One deck inside a drone's pod holds the battery and, behind it, the flight controller above, and the payload and the other electronics below. Datum: deck underside at the aircraft's centre, y aft.

- Supports: M3 at (±40, ±22.7).
- Battery: 90 × 195, 2.55 kg, on pads out to y = ±77, strapped; it slides 12 aft for trim.
- Payload posts: M4 at (±30, ±52), 74 N in all at 3 g.
- Pod shell: M3 at (±32, −100) and (±28, 171).
- Circuit board: M3 at (±33.5, 62.5 and 117.5).
- Flight controller: 6 mm damper necks at (±33.5, 128 and 154); its wires go down at y = 112.
- Battery socket: body 22 × 11 at y = −113.5, M3 at ±15.5.
- Satellite receiver's pedestal: 32 square at y = 181.
- Pod inside: about 120 wide amidships, narrowing toward both ends.

Mass matters. 120 a year.

The supports lie close to the middle, so both ends overhang. At 3 g half the payload and half the battery bend the deck at y = 22.7 by 37 × 29.3 + 37.5 × 54.3 = 3,100 N mm. A flat 1.52 mm sheet with windows would see about 170 MPa there, close to yield. Flanges 14 mm high along both sides bring it to about 20 MPa, and they also keep the battery from sliding sideways, with 2 mm of play each side.

That makes it one piece of 5052-H32, laser cut with all its holes and bent twice. The flanges run from y = −90 to 138. Beyond them the deck narrows from 97 to 78 mm to follow the pod.

Four windows of 44 × 35 mm save about 25 g. A 54 × 14 mm slot takes the controller's wires down. A tongue in front carries the battery socket, and a notch at the tail clears the receiver's pedestal.

The part in build123d (millimetres):

```python
"""Battery tray."""

from build123d import *

SIDES = (1, -1)
SHEET = 1.52
BEND_R, FLANGE_CORNER = SHEET, 2
BEND_ZONE = BEND_R + SHEET
M3_CLEAR = 3.4
M4_CLEAR = 4.5
XT90_Y = -113.5
XT90_BODY = (22, 11)
XT90_SCREW_X = 15.5
GPS_Y = 181
GPS_SIZE = (32, 32, 11)
TRAY_HALF, TRAY_FLANGE, TRAY_FLANGE_Y, TRAY_Y, TRAY_END_HALF = 48.5, 14, (-90, 138), (-105, 177), 39
TRAY_SCREWS = [(x * across, y) for across, y in ((32, -100), (28, 171)) for x in SIDES]
TRAY_WINDOWS, TRAY_WINDOW = (-78, -31, 31, 81), (44, 35)
TRAY_SLOT_Y, TRAY_SLOT = 112, (54, 14)  # the flight controller's leads go down here
TONGUE_Y, TONGUE_HALF = -122, 22  # carries the battery socket
SADDLE_X = 40
SADDLE_SCREW_Y = 22.7
POSTS = [(x * 30, y * 52) for x in SIDES for y in SIDES]
DAMPER_NECK = 6
FC_Y = 141
FC_DAMPERS = [(x * 33.5, FC_Y + y * 13) for x in SIDES for y in SIDES]
BOARD_Y = 90
BOARD_HOLES = [(x * 33.5, y * 27.5) for x in SIDES for y in SIDES]
XT90_SCREWS = [(x * XT90_SCREW_X, XT90_Y) for x in SIDES]


def flange(width, height):
    """A sheet flange along y, bent up at the origin's outer corner from a floor that lies toward -x."""
    outer = BEND_ZONE
    with BuildPart() as part:
        with BuildSketch(Plane.XZ):
            with Locations((-outer, outer)):
                Circle(outer)
                Circle(BEND_R, mode=Mode.SUBTRACT)
                Rectangle(outer, outer, align=(Align.MIN, Align.MAX), mode=Mode.INTERSECT)
            with Locations((0, outer)):
                Rectangle(SHEET, height - outer, align=(Align.MAX, Align.MIN))
        extrude(amount=width / 2, both=True)
        fillet(part.edges().filter_by(Axis.X).group_by(Axis.Z)[-1], FLANGE_CORNER)
    return part.part


SADDLE_SCREWS = [(x * SADDLE_X, y * SADDLE_SCREW_Y) for x in SIDES for y in SIDES]
BOARD_SCREWS = [(x, BOARD_Y + y) for x, y in BOARD_HOLES]
TRAY_FLANGE_L, TRAY_MIDDLE = TRAY_FLANGE_Y[1] - TRAY_FLANGE_Y[0], sum(TRAY_FLANGE_Y) / 2
TRAY_FLANGES = [Pos(TRAY_HALF, TRAY_MIDDLE), Pos(-TRAY_HALF, TRAY_MIDDLE) * Rot(0, 0, 180)]


def tray_floor():
    with BuildSketch() as floor:
        with Locations((0, sum(TRAY_Y) / 2)):
            RectangleRounded(2 * TRAY_END_HALF, TRAY_Y[1] - TRAY_Y[0], 6)
        with Locations((0, TRAY_MIDDLE)):
            Rectangle(2 * (TRAY_HALF - BEND_ZONE), TRAY_FLANGE_L)
        with Locations(*[(0, y) for y in TRAY_WINDOWS]):
            RectangleRounded(*TRAY_WINDOW, 6, mode=Mode.SUBTRACT)
        with Locations((0, TRAY_SLOT_Y)):
            SlotOverall(*TRAY_SLOT, mode=Mode.SUBTRACT)
        with Locations((0, GPS_Y)):
            RectangleRounded(GPS_SIZE[0] + 3, GPS_SIZE[1] + 3, 5, mode=Mode.SUBTRACT)
        with Locations((0, TONGUE_Y)):
            RectangleRounded(2 * TONGUE_HALF, 24, 4, align=(Align.CENTER, Align.MIN))
        with Locations((0, XT90_Y)):
            RectangleRounded(XT90_BODY[0] + 0.8, XT90_BODY[1] + 0.8, 0.5, mode=Mode.SUBTRACT)
        with Locations(*TRAY_SCREWS, *SADDLE_SCREWS, *BOARD_SCREWS, *XT90_SCREWS):
            Circle(M3_CLEAR / 2, mode=Mode.SUBTRACT)
        with Locations(*POSTS):
            Circle(M4_CLEAR / 2, mode=Mode.SUBTRACT)
        with Locations(*FC_DAMPERS):
            Circle(DAMPER_NECK / 2, mode=Mode.SUBTRACT)
    return floor.sketch


with BuildPart() as part:
    extrude(tray_floor(), SHEET)
    with Locations(*TRAY_FLANGES):
        add(flange(TRAY_FLANGE_L, TRAY_FLANGE))

result = part.part
```
